This link runs along a drone's boom from a servo in the body to the rudder. From the centre of the servo arm's hole, x is forward, y left and z up. That hole is 1.05 mm in diameter, along y, through a 1.5 mm arm at a 9 mm radius. A fixed straight sleeve with a 2.2 mm bore runs from (-22, -2.1, 0.4) to (-282, -3.6, -0.1). The rudder's screw-lock connector has a 1.05 mm bore at (-334.7, -3.5, -1.1), which rises forward by 7.5° because the hinge is swept. It moves 3.8 mm each way. The stalled servo pushes or pulls with 16.7 N. The link is threaded through the sleeve from the servo's end. Outdoor use, 2,000 a year.

Unsupported over 335 mm, a 1 mm steel wire would buckle at under 1 N. The sleeve makes a thin wire possible, because only the ends are free. The longer one is 53 mm at neutral and 57 mm at full travel, where it buckles at π² x 193,000 x 0.049 / 57² = 29 N against 16.7 N.

Stainless steel 304 wire resists damp in the sleeve, and 1 mm fits both holes. It also leaves 1.2 mm of play in the bore, which takes up the sideways swing of arm and horn. The wire must be hard-drawn: its long run lies 2 mm beside the arm's middle, so a stall bends it with 16.7 x 2 = 33 N mm, or 33 / 0.098 = 340 MPa. Soft 304 yields at about 210 MPa, hard-drawn wire at over 1,000 MPa.

At the servo, a Z-bend with a 4 mm step and a 4 mm tail hooks through the arm without a clip. At the rear, a kink of about 7.5° stands 7 mm ahead of the connector and lines the wire up with its tilted bore. The straight end passes 5 mm beyond the connector's centre, so the length is set by the connector's screw. The wire is about 347 mm long before bending.

The part in FreeCAD (millimetres):

```python
"""Rudder pushrod."""

import math
import FreeCAD as App
import Part
from FreeCAD import Vector

FIN_WEDGE = 2.5
RUDDER_THICK = 7
RUDDER_X = 70
RUDDER_FOOT = 8
RUDDER_SWEEP = 7.5
ARM_TOP = 8.2
ARM_THICK = 1.5
RUDDER_SERVO_AT, RUDDER_ARM = Vector(402, 8.5, 35.5), 9  # in the drone's own coordinates; the finished wire's origin is the arm's hole
HORN_REACH = 9
ROD_D, ROD_BEND, ROD_JOG, ROD_TAIL, ROD_END, ROD_KINK, RUDDER_HORN_AT = 1, 1, 4, 4, 5, 7, 20
LOCK_BORE_AT = 2.35


def tan(degrees):
    return math.tan(math.radians(degrees))


def frame(origin, x_dir, z_dir):
    return App.Placement(origin, App.Rotation(x_dir, z_dir.cross(x_dir), z_dir, "ZXY"))


def point(place, x=0, y=0, z=0):
    return place.multVec(Vector(x, y, z))


def way(place, x=0, y=0, z=0):
    return place.Rotation.multVec(Vector(x, y, z)).normalize()


RUDDER_SERVO = frame(RUDDER_SERVO_AT, Vector(1, 0, 0), Vector(0, 1, 0))  # its y points down
RUDDER_UP = Vector(-tan(RUDDER_SWEEP), 0, 1).normalize()
RUDDER_INWARD = Vector(tan(FIN_WEDGE), -1, tan(FIN_WEDGE) * tan(RUDDER_SWEEP))
RUDDER = frame(Vector(RUDDER_X, RUDDER_THICK / 2, RUDDER_FOOT), RUDDER_INWARD.cross(RUDDER_UP), RUDDER_INWARD)  # its y runs down the hinge
RUDDER_HORN = RUDDER * frame(Vector(0, -RUDDER_HORN_AT, 0), Vector(1, 0, 0), Vector(0, 1, 0))
ARM_MID = ARM_TOP - ARM_THICK / 2
RUDDER_PINS = point(RUDDER_SERVO, 0, RUDDER_ARM, ARM_MID), point(RUDDER_HORN, 0, HORN_REACH)


def lock_place(pins, servo, horn):
    """The connector turns in the horn's hole; its x points along the rod, toward the servo."""
    pin, ahead = way(horn, z=1), pins[0] - way(servo, z=1) * (ROD_JOG / 2) - pins[1]
    return frame(pins[1], ahead - pin * ahead.dot(pin), pin)


def pushrod_path(pins, servo, lock, *kinks):
    """Corners of a wire with a Z-bend through the arm's hole, and a straight end through the connector."""
    jog, rear = way(servo, z=1) * (ROD_JOG / 2), [point(lock, x, 0, LOCK_BORE_AT) for x in (*kinks, -ROD_END)]
    ahead = (pins[0] - jog - rear[0]).normalize() * ROD_TAIL
    return [pins[0] + jog + ahead, pins[0] + jog, pins[0] - jog, *rear]


RUDDER_LOCK = lock_place(RUDDER_PINS, RUDDER_SERVO, RUDDER_HORN)
RUDDER_ROD = pushrod_path(RUDDER_PINS, RUDDER_SERVO, RUDDER_LOCK, ROD_KINK)  # its end is set square to the swept hinge

origin = (RUDDER_ROD[1] + RUDDER_ROD[2]) * 0.5
corners = [corner - origin for corner in RUDDER_ROD]

path = []
start = corners[0]
for before, corner, after in zip(corners, corners[1:], corners[2:]):
    came, goes = (corner - before).normalize(), (after - corner).normalize()
    half = came.getAngle(goes) / 2
    short = ROD_BEND * math.tan(half)
    bend_start, bend_end = corner - came * short, corner + goes * short
    bend_mid = corner + (goes - came).normalize() * (ROD_BEND / math.cos(half) - ROD_BEND)
    path.append(Part.LineSegment(start, bend_start).toShape())
    path.append(Part.Arc(bend_start, bend_mid, bend_end).toShape())
    start = bend_end
path.append(Part.LineSegment(start, corners[-1]).toShape())

profile = Part.Wire(Part.Circle(corners[0], corners[1] - corners[0], ROD_D / 2).toShape())
result = Part.Wire(path).makePipeShell([profile], True, False)
Part.show(result)
```
